Customers bolt their grippers to this part, the last one of a robot arm, so its outer face follows ISO 9409-1-125-6-M10: six M10 threads on a 125 mm circle, a 10 mm dowel hole on the same circle and an 80 mm centring recess. Behind it is a reducer's turning carrier, 136 mm in diameter, with twelve M8 threads on a 100 mm circle; its end face lies 15 mm behind the tool face. The reducer's standing case, 156 mm across, begins 4 mm further back and must not be touched. The load is 140 kg and a turning moment of up to 800 N m, reversed at every bag. Tools are changed often; 600 flanges are needed a year.

Threads that are used at every tool change, and a pilot that must stay true, call for a strong steel: 42CrMo4 bar, turned, drilled and blackened.

The part is a ring 160 mm across. The 80 mm recess goes right through to the carrier, and at the back a 3 mm deep recess centres the ring on the carrier's 136 mm diameter. The rim round that recess ends 1 mm short of the standing case.

Two bolt circles only 12.5 mm apart in radius have to share the face. The M8 screws sit 15 degrees to either side of the M10 threads, so about 6.7 mm of steel stays between each counterbore and the nearest M10 thread. Their heads lie 0.5 mm below the face, clear of any tool.

The M10 threads run through all 15 mm, one and a half diameters. At 800 N m each M8 screw's share is 800 / (12 x 0.05) = 1.3 kN. The screws stand in 9 mm holes, so friction between ring and carrier has to hold it, or the ring would shift at every reversal. A class 12.9 screw tightened to 25 kN holds 0.1 x 25 = 2.5 kN at a friction of 0.1, nearly twice the need.

The model, in CadQuery:

```python
"""Tool flange."""

import math
import cadquery as cq

WRIST_CARRIER = 136
WRIST_CARRIER_BOLTS = (50, 15, 360, 12)  # radius, first angle, span, count
TOOL_BOLTS, TOOL_DOWEL, TOOL_RECESS, TOOL_FLANGE_T = (62.5, 0, 360, 6), (62.5, 30), 80, 15
CLEAR, HEAD, HEAD_DEPTH = 9, 15, 8.5  # M8 flange screws
TAP = 10
DOWEL_D, DOWEL_DEPTH = 10, 10

top = TOOL_FLANGE_T + 3
recess_r, carrier_r = TOOL_RECESS / 2, WRIST_CARRIER / 2

# Corners (r, z), with each edge that stands out broken
outer = [(79, 0), (80, 1), (80, 11), (79, 12), (75, 12), (75, top - 1), (74, top)]
inner = [
    (recess_r + 0.5, 0),
    (recess_r, 0.5),
    (recess_r, TOOL_FLANGE_T - 0.5),
    (recess_r + 0.5, TOOL_FLANGE_T),
    (carrier_r, TOOL_FLANGE_T),
    (carrier_r, top - 0.5),
    (carrier_r + 0.5, top),
]
body = cq.Workplane("XZ").polyline(outer + inner[::-1]).close().revolve(360, (0, 0), (0, 1))

# Flange screws, counterbored from the tool side
body = (
    body.faces("<Z")
    .workplane(origin=(0, 0, 0))
    .polarArray(*WRIST_CARRIER_BOLTS)
    .cboreHole(CLEAR, HEAD, HEAD_DEPTH)
)

# Tapped holes for the tool
body = body.faces("<Z").workplane(origin=(0, 0, 0)).polarArray(*TOOL_BOLTS).hole(TAP)

# Reamed dowel hole with its drill point
dowel_r, dowel_angle = TOOL_DOWEL[0], math.radians(TOOL_DOWEL[1])
dowel = (
    cq.Workplane("XZ")
    .polyline([(0, 0), (DOWEL_D / 2, 0), (DOWEL_D / 2, DOWEL_DEPTH), (0, DOWEL_DEPTH + 0.3 * DOWEL_D)])
    .close()
    .revolve(360, (0, 0), (0, 1))
    .translate((dowel_r * math.cos(dowel_angle), dowel_r * math.sin(dowel_angle), 0))
)

result = body.cut(dowel)
```
